- Carries the last reducer of a robot arm, behind the tool flange.
- Datum: front face of the tilting housing, plus toward the tool.
- Housing: face 106 × 118 with 15 mm corners and an Ø80 locating bore, 5.5 deep. Behind that, a dry Ø70 room is free round the input shaft down to -17, and takes screw heads. Eight M5 threads lie on Ø118, in pairs 8° to each side of the 45° lines. A 6 mm dowel stands 46.5 sideways from centre.
- Reducer: Ø70 case with its back at +9 and eight M4 threads on Ø58 in that back. Its rotating output ring, Ø90, begins at +32.
- Tool flange: Ø106, rotating, from +37.
- Input shaft: Ø14 at a 14 × 24 × 7 seal, which keeps the reducer's grease out of the housing's dry room.
- Payload 16 kg, 100 mm beyond a flange face at +63; peak torque 70 N m.
- 200 a year. Dust and drips.

The part changes from a rectangular face to a round barrel, with stepped bores on one axis. Milling from a 6061-T6 block makes both in few set-ups, and 200 a year don't justify a casting.

- **Plate:** 106 × 118 × 17, matching the housing. An Ø80 pilot, 5 high, centres it, and the dowel sets its angle.
- **Barrel:** Ø104, up to +36. That leaves 1 mm before the rotating flange, and room for the M5 heads on their Ø118 circle.
- **Reducer seat:** an Ø70 bore from +30 down to +9. Above it, Ø92 clears the output ring by 1 mm all round and 2 mm behind.
- **Reducer screws:** eight holes run through from the back. With 14 mm of metal, M4 × 25 screws get 11 mm of thread.
- **Seal:** an Ø24 seat, 8 deep, opens under the reducer. An Ø16 hole leads the shaft through.
- **Gauge hole:** 5 mm, reamed in the barrel for setting the zero.

The model, in build123d:

```python
"""Wrist nose. Carries the A6 reducer and the seal behind it; z = 0 lies on the tilting housing."""

from types import SimpleNamespace as Sizes
from build123d import *

HAND_LENGTH = 160
DRAFT = 1.2
LEAD = 0.5
PLAY = 0.04
FLOAT = 1
GAUGE_D, GAUGE_L = 5, 6  # a pair of reamed holes across each axis takes the gauge that sets its zero
DOWEL_D, DOWEL_L, DOWEL_FIT = 6, 16, 0.02  # ISO 2338; reamed so much under on one side and over on the other
CLEARANCE = {3: 3.4, 4: 4.5, 5: 5.5, 6: 6.6, 8: 9, 10: 11, 12: 13.5}
WAVE6 = Sizes(out_d=90, out_l=17, body=70, length=40, pcd=58, count=8, screw=4,
              out_pcd=82, out_count=12, out_screw=4, hub=22, hub_z=(16, 35), access=14, cords=(20,), case_cord=36, ratio=50, grams=(380, 340, 100))
A6_SEAL = (14, 24, 7)
HAND_HALF = 53
HAND_FRONT = 97
HAND_H = 118
HAND_CORNER = 15
NOSE_PILOT = 80
NOSE_PILOT_H = 5
NOSE_PLATE, NOSE_D, NOSE_END, NOSE_SEAT, NOSE_PCD, NOSE_PAIR, NOSE_SCREW = 114, 104, 133, 106, 118, 8, 5
NOSE_HOLE = 16
NOSE_DOWEL_R = 46.5
NOSE_GAUGE_ANGLE = -63
FLANGE_D = 106
FLANGE_L = 26
FLANGE_CUP = 12
A6_FACE = HAND_LENGTH - FLANGE_L + FLANGE_CUP
UP, DOWN = Location(), Rot(180, 0, 0)
NEAR = Location(Plane.XZ)
ON_BASE = (Align.CENTER, Align.CENTER, Align.MIN)
CUT = Mode.SUBTRACT


def up(z):
    return Pos(0, 0, z)


def spin(angle):
    return Rot(0, 0, angle)


def circle_of(place, pcd, count, first=0.0, step=None):
    """Seats on a pitch circle about the place's z."""
    return [place * spin(first + k * (step or 360 / count)) * Pos(pcd / 2, 0) for k in range(count)]


def lifted(seats, z):
    return [seat * up(z) for seat in seats]


def half_section(*corners, lead=LEAD):
    """A turned half section through (diameter, z) or (diameter, z, chamfer); every square outside corner gets a lead-in."""
    points = [Vector(c[0] / 2, 0, c[1]) for c in corners]
    around = list(zip(points[-1:] + points[:-1], points, points[1:] + points[:1]))
    hand = sum(p.cross(q).Y for _, p, q in around)
    outline = []
    for corner, (a, p, b) in zip(corners, around):
        square = p.X > 0 and (p - a).cross(b - p).Y * hand > 0 and abs((p - a).dot(b - p)) < 1e-6 and min((p - a).length, (b - p).length) > 0.1
        size = corner[2] if len(corner) > 2 else min(lead, 0.4 * (p - a).length, 0.4 * (b - p).length) * square
        outline += [p + (a - p).normalized() * size, p + (b - p).normalized() * size] if size else [p]
    return Face(Wire.make_polygon(outline))


def disc(place, d, z0, z1, mode=Mode.ADD):
    with Locations(place * up(min(z0, z1))):
        Cylinder(d / 2, abs(z1 - z0), align=ON_BASE, mode=mode)


def pad(place, size, corner, z0, z1, mode=Mode.ADD, draft=DRAFT):
    """A drafted pad, or pocket, that has its size at its end z1."""
    with BuildSketch(Plane(place * up(z1))) as outline:
        RectangleRounded(*size, corner)
    extrude(outline.sketch, z0 - z1, taper=-draft, mode=mode)


def bore(place, d, depth, lead=1.0):
    """A seat that goes down from the place, with a lead-in at its mouth."""
    shape = Solid.revolve(half_section((0, 0), (d + 2 * lead, 0), (d, -lead), (d, -depth), (0, -depth), lead=0), 360, Axis.Z)
    with Locations(place):
        add(shape, mode=CUT)


def holes(seats, d, depth, above=0.0):
    with Locations(*lifted(seats, -depth)):
        Cylinder(d / 2, depth + above, align=ON_BASE, mode=CUT)


def dowel_hole(seat, tight):
    """Reamed blind, with the drill a little deeper."""
    d, depth, core = DOWEL_D + (-DOWEL_FIT if tight else DOWEL_FIT), DOWEL_L / 2 + 0.5, DOWEL_D - 0.2
    shape = Solid.revolve(half_section((0, 0), (d + 0.8, 0), (d, -0.4), (d, -depth), (core, -depth), (core, -depth - 1), (0, -depth - 1 - 0.3 * core), lead=0), 360, Axis.Z)
    with Locations(seat):
        add(shape, mode=CUT)


def gauge_hole(seat, depth=GAUGE_L):
    """Reamed blind, with the drill a little deeper."""
    core = GAUGE_D - 0.2
    shape = Solid.revolve(half_section((0, 1), (GAUGE_D, 1), (GAUGE_D, -depth), (core, -depth), (core, -depth - LEAD), (0, -depth - LEAD - 0.3 * core), lead=0), 360, Axis.Z)
    with Locations(seat):
        add(shape, mode=CUT)


NOSE_SPOTS = [spin(45 + 90 * corner + side * NOSE_PAIR) * Pos(NOSE_PCD / 2, 0) for corner in range(4) for side in (1, -1)]
NOSE_DOWEL = Pos(NOSE_DOWEL_R, 0)
NOSE_GAUGE, FLANGE_GAUGE = (up(z) * spin(NOSE_GAUGE_ANGLE) * NEAR * up(d / 2) for z, d in ((NOSE_PLATE - HAND_FRONT + 9, NOSE_D), (-10, FLANGE_D)))

plate, end, seat = NOSE_PLATE - HAND_FRONT, NOSE_END - HAND_FRONT, NOSE_SEAT - HAND_FRONT
relief = A6_FACE - WAVE6.out_l - 2 - HAND_FRONT
with BuildPart() as nose:
    pad(UP, (2 * HAND_HALF, HAND_H), HAND_CORNER, 0, plate, draft=0)
    revolve(half_section((0, -NOSE_PILOT_H), (NOSE_PILOT - PLAY, -NOSE_PILOT_H), (NOSE_PILOT - PLAY, 1), (NOSE_D, 1, 0), (NOSE_D, end), (0, end)), Axis.Z)
    disc(UP, WAVE6.out_d + 2, relief, end, CUT)
    bore(up(relief), WAVE6.body, relief - seat, LEAD)
    bore(up(seat), A6_SEAL[1], A6_SEAL[2] + FLOAT, LEAD)
    holes([up(seat)], NOSE_HOLE, seat + NOSE_PILOT_H)
    holes(circle_of(up(seat), WAVE6.pcd, WAVE6.count), CLEARANCE[WAVE6.screw], seat + NOSE_PILOT_H)
    holes([up(plate) * spot for spot in NOSE_SPOTS], CLEARANCE[NOSE_SCREW], plate)
    dowel_hole(NOSE_DOWEL * DOWN, False)
    gauge_hole(NOSE_GAUGE)

result = nose.part
```
